Two M4 screws tension a carriage's drive belt by pulling a sliding block toward this fixed part, with up to 740 N between them. With the datum at the middle of the carriage plate's underside and x pointing outward, the screws lie at y = ±15, z = -7.5 and reach in to x = 65.7. The plate has an oblong pocket 11.1 x 8.1 and 1.5 deep, centred at x = 68.75, and M5 screws come down through it at x = 71, y = ±8.5, to z = -7.5. A tongue of the sliding block, 25 wide with its top at z = -9.7, passes underneath; neighbours leave free x = 62 to 76 and z down to -16. The outer sides also hold 3 mm switching magnets, 2 mm thick, and 600 parts are wanted each year.

A bridge suits this place: it hangs from the plate, takes a screw on each side and lets the tongue through the middle. It is milled from 6061-T6, 12.5 long, 40 wide and 14 high, then tumbled.

The M4 threads go right through. With the screws reaching x = 65.7, 9.3 mm of thread is engaged for 370 N a screw. Two M5 threads take the screws from the plate, and an 11 x 8 boss in the plate's pocket locates the part. The boss is 1.2 high, so it never touches the pocket's floor and the flat face bears.

The channel is 25.5 wide, with 0.25 mm beside the tongue and 0.5 mm above it. The bridge over it is 9.2 mm thick, which keeps the M5 screws clear of the tongue. The magnet seats are blind holes in the sides.

The part in CadQuery (millimetres):

```python
"""Anchor. The fixed block that the tension screws pull against. Drawn in the carriage's frame."""

import math
import cadquery as cq

AXLE_Z = 39
LEAD_IN, EDGE = 0.5, 0.3        # chamfers on the channel's lower edges; on the boss's rim
PULLEY_D = 56
BELT_Z = AXLE_Z + PULLEY_D / 2                                      # toothed side of the upper run
PLATE_L = 200
PLATE_W = 40
PLATE_Z = 80
LOCK_Y = 8.5
END_H = 14
ANCHOR_X, ANCHOR_FROM, ANCHOR_TO = 71, 62.5, 75
ANCHOR_PLAY = 0.25
ANCHOR_ROOM = 0.5
ANCHOR_BOSS = ((ANCHOR_FROM + ANCHOR_TO) / 2, 11)
BOSS_W = 8
BOSS_H = 1.2
MAGNET_X, MAGNET_Z, MAGNET_D, MAGNET_DEPTH = 67.5, -4.5, 3, 2       # seat for a switching magnet
TENSION_Y, TENSION_Z = 15, -7.5
CLAMP_Z = BELT_Z - PLATE_Z
TONGUE_W = 25
TONGUE_T = 3.3
SIDES = (-1, 1)


def blind_hole(origin, d, depth):
    """A drilled hole with its 118 degree point, going in along -y from the origin."""
    point = d / 2 * math.tan(math.radians(90 - 118 / 2))
    return (
        cq.Workplane("XY", origin=origin)
        .polyline([(0, 0), (d / 2, 0), (d / 2, -depth), (0, -depth - point)])
        .close()
        .revolve(360, (0, 0), (0, 1))
    )


def boss(x, length):
    """Locates a piece under the plate."""
    return (
        cq.Workplane("XY", origin=(x, 0, 0))
        .slot2D(length, BOSS_W)
        .extrude(BOSS_H)
        .faces(">Z")
        .edges()
        .chamfer(EDGE)
    )


BRIDGE_Z = CLAMP_Z + TONGUE_T + ANCHOR_ROOM

block = cq.Workplane("XY", origin=((ANCHOR_FROM + ANCHOR_TO) / 2, 0, -END_H)).box(
    ANCHOR_TO - ANCHOR_FROM, PLATE_W, END_H, centered=(True, True, False)
)
channel = cq.Workplane("XY", origin=(ANCHOR_X, 0, BRIDGE_Z - END_H)).box(
    PLATE_L, TONGUE_W + 2 * ANCHOR_PLAY, END_H, centered=(True, True, False)
)
magnet_seat = blind_hole((MAGNET_X, PLATE_W / 2, MAGNET_Z), MAGNET_D, MAGNET_DEPTH)

anchor = (
    block.union(boss(*ANCHOR_BOSS))
    .cut(channel)
    .edges("|X")
    .edges("<Z")
    .filter(lambda e: abs(e.Center().y) < PLATE_W / 2 - 1)
    .chamfer(LEAD_IN)
)
anchor = (
    anchor.copyWorkplane(cq.Workplane("XY"))
    .pushPoints([(ANCHOR_X, s * LOCK_Y) for s in SIDES])
    .hole(5, END_H)
)
anchor = (
    anchor.copyWorkplane(cq.Workplane("YZ", origin=(ANCHOR_TO, 0, 0)))
    .pushPoints([(s * TENSION_Y, TENSION_Z) for s in SIDES])
    .hole(4, ANCHOR_TO - ANCHOR_FROM)
)
anchor = anchor.cut(magnet_seat).cut(magnet_seat.mirror("XZ"))

result = anchor
```
